- Closes the bottom of a cart's tubular leg and takes the caster's stem.
- Datum: the leg's lower end, cut square. The leg is stainless tube, 25 mm outside, 22 mm bore, straight for 100 mm.
- Stem: M12 x 1.75, 304 stainless, 40 mm long. It first passes through a loose disc 18 mm thick, so 22 mm enters this part. Tightening the stem clamps the disc against this part's lower face.
- Load: 350 N up from a wheel that stands 32 mm off the stem's axis, about 11 Nm of bending; or 250 N sideways at the floor, 141 mm below the datum, about 35 Nm.
- The leg must stay sealed: the cart is electropolished in acid, then wiped wet for years.
- Casters are changed from below.
- 1,200 a year, four to a cart.

A nut welded into the tube would give the thread but leave the leg open to acid. A solid plug with a blind thread does both jobs, and all its features are round, so it is turned from bar in 304 stainless, which welds to the leg.

- The body is 21.6 mm in diameter, 0.2 mm clear per side in the bore, with a 1 mm lead-in chamfer.
- A collar, 30 mm across and 3 mm thick, stops against the tube's end. It stands out 2.5 mm all round, a ledge for the sealing weld, and gives the disc a flat face.
- The stem needs 22 mm. The thread runs to 28 mm so that the stem clamps the disc before it runs out of thread. The drill goes to 33 mm of the 40 mm length at full width, and its point, which the program leaves out, about 3 mm further. That leaves about 4 mm of solid metal.
- Round the thread the wall is 4.8 mm; 35 Nm there gives about 39 MPa.
- A 0.5 mm countersink starts the stem.
- Stem and plug are both 304, a pair that can gall and seize, and a welded plug can't be swapped. The stem therefore needs a cleanroom-grade anti-seize paste each time a caster is fitted.

CAD program (OpenSCAD, mm):

```openscad
// Leg plug. Its thread is blind, so the leg stays sealed.
// Z = 0 is the collar's lower face, 3 mm below the leg's end; Z points up into the leg.

$fn = 96;

CHAMFER = 1;
COLLAR_D = 30;
COLLAR_T = 3;
PLUG_D = 21.6;
PLUG_L = 40;
TAP_DEPTH = 28;
DRILL_DEPTH = 33;
SINK = 0.5;
STEM = 12;
STEM_PITCH = 1.75;
eps = 0.01;

module body() {
    cylinder(d = COLLAR_D, h = COLLAR_T);
    hull() {
        cylinder(d = PLUG_D, h = PLUG_L - CHAMFER);
        cylinder(d = PLUG_D - 2 * CHAMFER, h = PLUG_L);
    }
}

module thread_hole() {
    translate([0, 0, -eps]) {
        cylinder(d = STEM - STEM_PITCH, h = DRILL_DEPTH + eps);
        cylinder(d = STEM, h = TAP_DEPTH + eps);
        cylinder(r1 = STEM / 2 + SINK + eps, r2 = STEM / 2 - eps, h = SINK + 2 * eps);
    }
}

difference() {
    body();
    thread_hole();
}
```
